The steel box of an outdoor 24 kV circuit breaker has a service opening in its floor, closed from below by a flat sheet-metal hatch. Design the seal between floor and hatch.

- The opening is 810 x 156 mm with corners of radius 10. Round it the floor is flat and free over 872 x 204 mm, on the same centre. The hatch will be cut to the seal's outline.
- Sixteen nut heads, 8.5 mm across, stand 2 mm below the floor and stop the hatch there. From the centre they lie at x = 0, ±138.3, ±276.7 and ±415 with y = ±88, and at x = ±415 with y = 0.
- The box must keep IP54 from -40 to +40 °C, also after the hatch has been opened for service.
- We build 600 breakers a year, with one such hatch each.

The hatch always stops 2 mm from the floor, so the seal has to be thicker than that and soft enough for sixteen small screws to squeeze. I use 3 mm closed-cell EPDM foam. It is pressed by a third, and the nut heads keep anyone from crushing it further. Closed cells don't soak up water, and the foam springs back when the hatch comes off.

It is die-cut from sheet as one frame, 850 x 196 mm outside, so there is no joint to leak. At 600 a year a cutting die is all the tooling it needs.

The frame is 20 mm wide, and the nut heads sit in the middle of it. Each passes through a hole of 8.5 mm, its own diameter, which leaves 5.75 mm of foam both towards the opening and towards the weather. The heads also hold the frame in place while the hatch is lifted on.

CAD program (FreeCAD, mm):

```python
"""Hatch gasket."""

import FreeCAD as App
import Part
from FreeCAD import Vector

FOAM_T = 3
BLIND_NUT_HEAD = 8.5
HATCH = (810, 156)
HATCH_RIM = 20
length, width = HATCH
n = 3
HATCH_SCREWS = [(i * (length + HATCH_RIM) / (2 * n), k * (width + HATCH_RIM) / 2)
                for i in range(-n, n + 1) for k in (-1, 0, 1) if k or abs(i) == n]


def centred(w, h, r, t):
    box = Part.makeBox(w, h, t, Vector(-w / 2, -h / 2, 0))
    corners = [e for e in box.Edges if e.BoundBox.ZLength > t / 2]
    return box.makeFillet(r, corners)


def holes(d, places, t):
    return [Part.makeCylinder(d / 2, t + 2, Vector(x, y, -1)) for x, y in places]


opening = HATCH
screws = HATCH_SCREWS
t = FOAM_T

sheet = centred(*(size + 2 * HATCH_RIM for size in opening), 8, t)
sheet = sheet.cut(centred(*opening, 10, t))
sheet = sheet.cut(holes(BLIND_NUT_HEAD, screws, t))

result = sheet
Part.show(result)
```
